This fold-out rest supports deep crates on a hand truck. It turns on two 8 mm pins in one line, whose collars face each other 212 mm apart; each pin reaches 35 mm inward, and the last 15 mm are taken by a washer, springs and a nut that clamp with 800 N. From the pins' axis, the raised rest leans on a flat plate 10 mm away that backs it for 172 mm, and folded through 90 degrees it lies on a bar whose top is 10 mm below the axis, 389 mm out; from 441 mm out other parts stand 99 mm to either side of the middle, and pockets behind the pins leave 15 mm for its ends to turn. It must reach at least 412 mm and carry 980 N centred 300 mm out, in rain; 3,000 a year.

Plate and bar both lie 10 mm from the axis, so a 20 mm round tube rests on either. One tube bent to a U gives both arms and the far edge without a weld.

The load acts 128 mm beyond the plate's edge: 980 / 2 x 128 = 63 N m an arm. A 2.5 mm wall has a section modulus of 537 mm³, which gives 117 MPa; 6061-T6 yields at 240. With the same load on the far edge it is 237 MPa, and a 2 mm wall would yield there.

The tube is bent in the T4 temper at a 45 mm radius, then aged to T6, drilled 8.2 mm for the pins and powder coated. It reaches 442 mm, and its bent corners clear the parts at the sides by 17 mm. Its ends run 10 mm past the pins, and their corners sweep 14.1 mm, inside the pockets.

The part in OpenSCAD (millimetres):

```openscad
// Extension.

$fn = 96;
eps = 0.01;

RAIL_W = 25;
RAIL_Y = 147;
INNER_Y = RAIL_Y - RAIL_W;
LUG_T = 5;
HOOP_D = 20;
HOOP_WALL = 2.5;
HOOP_R = 45;
HOOP_L = 432;
HOOP_TAIL = 10;
PIN_COLLAR = 3;
HINGE_T = 4;
HINGE_JOGGLE = 4;
HOOP_Y = INNER_Y - LUG_T - HINGE_JOGGLE - HINGE_T - PIN_COLLAR - HOOP_D / 2;

// A solid rod bent to a U in the YZ plane.
module bent_rod(half, start, top, radius, diameter) {
    rotate([90, 0, 90]) {
        for (side = [0, 1])
            mirror([side, 0, 0]) {
                translate([half, start, 0])
                    rotate([-90, 0, 0])
                        cylinder(d = diameter, h = top - radius - start + eps);
                translate([half - radius, top - radius, 0])
                    rotate_extrude(angle = 90)
                        translate([radius, 0])
                            circle(d = diameter);
            }
        translate([0, top, 0])
            rotate([0, 90, 0])
                cylinder(d = diameter, h = 2 * (half - radius + eps), center = true);
    }
}

// A tube bent to a U in the YZ plane.
module make_bow(half, start, top, radius, diameter, wall) {
    difference() {
        bent_rod(half, start, top, radius, diameter);
        bent_rod(half, start - eps, top, radius, diameter - 2 * wall);
    }
}

HOOP_HOLE = 8.2;

module pin_holes() {
    rotate([90, 0, 0])
        cylinder(d = HOOP_HOLE, h = 2 * (HOOP_Y + HOOP_D), center = true);
}

difference() {
    make_bow(HOOP_Y, -HOOP_TAIL, HOOP_L, HOOP_R, HOOP_D, HOOP_WALL);
    pin_holes();
}
```
